- Fixed part of a drone's outrunner motor. It carries the bearings and the wound stator.
- Datum: its mounting face, on the motor's axis; heights are upward.
- Below: a 20 mm locating hole, and four M3 screws from beneath on a 30 mm circle, reaching 4 mm in.
- Bearings: two of 6 x 15 x 5 mm, outer rings pressed in. The lower one starts at -1.5 mm and the upper one ends at 28 mm. The shaft passes between them.
- Stator: 18 mm bore, glued on, from 11.5 to 19.5 mm. Its coils reach down to 8.5 mm and out to 52 mm diameter.
- A 62 mm rotating ring begins at 8 mm.
- Leads: three of 2.3 mm, side by side at 6 mm pitch, run down from the coils into a slot in the mount. The middle one is 21 mm from the axis, midway between two screws.
- Load: 36 N of lift, which pushes the lower bearing upward, and 0.95 N m of peak torque.
- The coils need cooling air.
- 480 a year.

Both bearing seats, the stator's seat and the spigot must share one axis, so this is a turned part in 6061-T6, made in two chuckings and then milled.

A 17.96 mm column rises to 28 mm. Each bearing seat is bored to 14.99 mm and opens outward, with a 13 mm bore between them. This leaves a 1 mm shoulder behind each bearing. The lower shoulder takes the lift directly. A 22 mm step at 11.5 mm sets the stator's height.

The foot is 58 mm in diameter and 7.5 mm high, 0.5 mm clear of the rotating ring. It is dished to a 4.5 mm floor, which leaves 4 mm of air under the coils. That air enters by the gap below the ring. Windows through the floor save weight, let the leads through and leave four spokes, each 7 mm wide. The spokes lie where the screws are, so every M3 thread has the full 4.5 mm of metal. A 19.95 mm spigot, 1.5 mm high, centres the motor on its mount.

CAD program (CadQuery, mm):

```python
"""Motor base."""

import math
import cadquery as cq

SIDES = [-1, 1]
M3 = 3
LEAD_IN = 0.4
BASE_D, BASE_H, BASE_CHAMFER, BASE_FLOOR, BASE_DISH_D, BASE_SPOKES, BASE_SPOKE, BASE_WINDOW_D = 58, 7.5, 3, 4.5, (23, 55), 4, 7, (24, 51)
SPIGOT_D, SPIGOT_H, SPIGOT_PLAY = 20, 1.5, 0.05
COLUMN_D, COLUMN_TOP, COLUMN_BORE, SEAT_D = 18, 28, 13, 22
MOTOR_PCD = 30
BEARING_D = 15
BEARING_W = 5
BEARING_PRESS = 0.01
STATOR_Z = 11.5
VENT_R = 2.2
RING_PLAY = 0.04
MOTOR_HOLES = [(i * MOTOR_PCD / math.sqrt(8), j * MOTOR_PCD / math.sqrt(8)) for i in SIDES for j in SIDES]


def base_window():
    """The window on +x, between two spokes."""
    inner, outer = BASE_WINDOW_D[0] / 2, BASE_WINDOW_D[1] / 2

    def corner(radius, side):
        angle = side * (math.pi / BASE_SPOKES - math.asin(BASE_SPOKE / 2 / radius))
        return radius * math.cos(angle), radius * math.sin(angle)

    return (
        cq.Workplane("XY")
        .moveTo(*corner(inner, -1))
        .lineTo(*corner(outer, -1))
        .threePointArc((outer, 0), corner(outer, 1))
        .lineTo(*corner(inner, 1))
        .threePointArc((inner, 0), corner(inner, -1))
        .close()
        .extrude(BASE_H)
        .edges("|Z")
        .fillet(VENT_R)
    )


def base_profiles():
    """Foot, column, upper and lower bearing seat, each as (radius, z) from its own end of the piece."""
    spigot, column, seat, bore = (SPIGOT_D - SPIGOT_PLAY) / 2, (COLUMN_D - RING_PLAY) / 2, (BEARING_D - BEARING_PRESS) / 2, COLUMN_BORE / 2
    foot = [(spigot - LEAD_IN, -SPIGOT_H), (spigot, LEAD_IN - SPIGOT_H), (spigot, 0), (BASE_D / 2 - BASE_CHAMFER, 0), (BASE_D / 2, BASE_CHAMFER)]
    top = [(column - LEAD_IN, COLUMN_TOP), (column, COLUMN_TOP - LEAD_IN), (column, STATOR_Z), (SEAT_D / 2, STATOR_Z), (SEAT_D / 2, BASE_H), (BASE_D / 2, BASE_H)]
    seats = [[(seat + LEAD_IN, end), (seat, end + way * LEAD_IN), (seat, end + way * BEARING_W), (bore, end + way * BEARING_W)] for end, way in ((COLUMN_TOP, -1), (-SPIGOT_H, 1))]
    return foot, top, *seats


foot, top, upper_seat, lower_seat = base_profiles()
base = (
    cq.Workplane("XZ")
    .polyline(foot + top[::-1] + upper_seat + lower_seat[::-1])
    .close()
    .revolve(360, (0, 0, 0), (0, 1, 0))
)

dish = (
    cq.Workplane("XY")
    .workplane(offset=BASE_FLOOR)
    .circle(BASE_DISH_D[1] / 2)
    .circle(BASE_DISH_D[0] / 2)
    .extrude(BASE_H)
)
base = base.cut(dish)

window = base_window()
for i in range(BASE_SPOKES):
    base = base.cut(window.rotate((0, 0, 0), (0, 0, 1), i * 360 / BASE_SPOKES))

motor_holes = cq.Workplane("XY").pushPoints(MOTOR_HOLES).circle(M3 / 2).extrude(BASE_H)
result = base.cut(motor_holes)
```
